A drone's camera unit, about 0.24 kg, hangs from four rubber damper balls, and this piece joins the balls to the unit's top motor housing. From the motor's axis, the balls sit at (±18.5, ±15). They are 11 mm across, with a 6 mm neck whose groove takes a 1.9 mm edge. The housing below is 26.6 mm across and held by two M2 screws at (0, ±7). Four leads of 1.2 mm go down through the middle, where the housing has a 6.5 mm hole. A fixed plate lies 6.5 mm above. Landings double the weight, and the unit works outdoors. One goes in each aircraft: 120 a year.

The load is small, 0.24 x 9.81 x 2 = 4.7 N over four balls, so the balls decide the shape. Their grooves fix the thickness at 1.9 mm. I laser-cut the plate from 5052 aluminium, tumble it and anodise it all over.

Each ball has a 6 mm hole in a lobe of 6 mm radius, which gives the 11 mm ball a full seat with 0.5 mm to spare. The lobes join a 37 x 42 mm middle that covers the motor housing, and 4 mm radii blend them. Overall it measures 49 x 42 mm.

Two 2.2 mm holes take the M2 screws, and a 6.5 mm hole passes the leads in line with the housing's. That hole has no bush. Tumbling takes off its sharp edge, but the leads should be checked there for chafing.

The part in FreeCAD (millimetres):

```python
"""Lower damper plate."""

import math

import FreeCAD as App
import Part
from FreeCAD import Vector

M2_CLEAR = 2.2
DAMPER_T = 1.9
BALLS = [(x, y) for x in (-18.5, 18.5) for y in (-15, 15)]
BALL_HOLE = 6
DAMPER_LOBE = 6
GM_SCREW_R = 7
GM_SCREWS = [(0, -GM_SCREW_R), (0, GM_SCREW_R)]
ARM_HOLE = 6.5
FILLET_R = 4


def damper_outline():
    x, y = BALLS[-1]

    # Fillet between the straight side and the lobe
    reach = DAMPER_LOBE + FILLET_R
    fillet_y = y - math.sqrt(reach**2 - FILLET_R**2)
    center = Vector(x + FILLET_R, fillet_y, 0)
    lobe_start = center + (Vector(x, y, 0) - center) * (FILLET_R / reach)
    angle = (math.pi + math.atan2(y - fillet_y, -FILLET_R)) / 2
    fillet_mid = center + Vector(math.cos(angle), math.sin(angle), 0) * FILLET_R

    corner = [
        Vector(x, fillet_y, 0),
        fillet_mid,
        lobe_start,
        Vector(x + DAMPER_LOBE, y, 0),
        Vector(x, y + DAMPER_LOBE, 0),
    ]

    # Corners in order, counterclockwise
    corners = []
    for sx, sy in [(1, 1), (-1, 1), (-1, -1), (1, -1)]:
        points = [Vector(sx * p.x, sy * p.y, 0) for p in corner]
        if sx * sy < 0:
            points.reverse()
        corners.append(points)

    edges = []
    for i, points in enumerate(corners):
        a, b, c, d, e = points
        next_start = corners[(i + 1) % 4][0]
        edges.append(Part.Arc(a, b, c).toShape())
        edges.append(Part.Arc(c, d, e).toShape())
        edges.append(Part.LineSegment(e, next_start).toShape())
    return Part.Face(Part.Wire(edges))


plate = damper_outline().extrude(Vector(0, 0, DAMPER_T))

holes = [Part.makeCylinder(ARM_HOLE / 2, DAMPER_T + 2, Vector(0, 0, -1))]
for x, y in BALLS:
    holes.append(Part.makeCylinder(BALL_HOLE / 2, DAMPER_T + 2, Vector(x, y, -1)))
for x, y in GM_SCREWS:
    holes.append(Part.makeCylinder(M2_CLEAR / 2, DAMPER_T + 2, Vector(x, y, -1)))

result = plate.cut(holes)
Part.show(result)
```
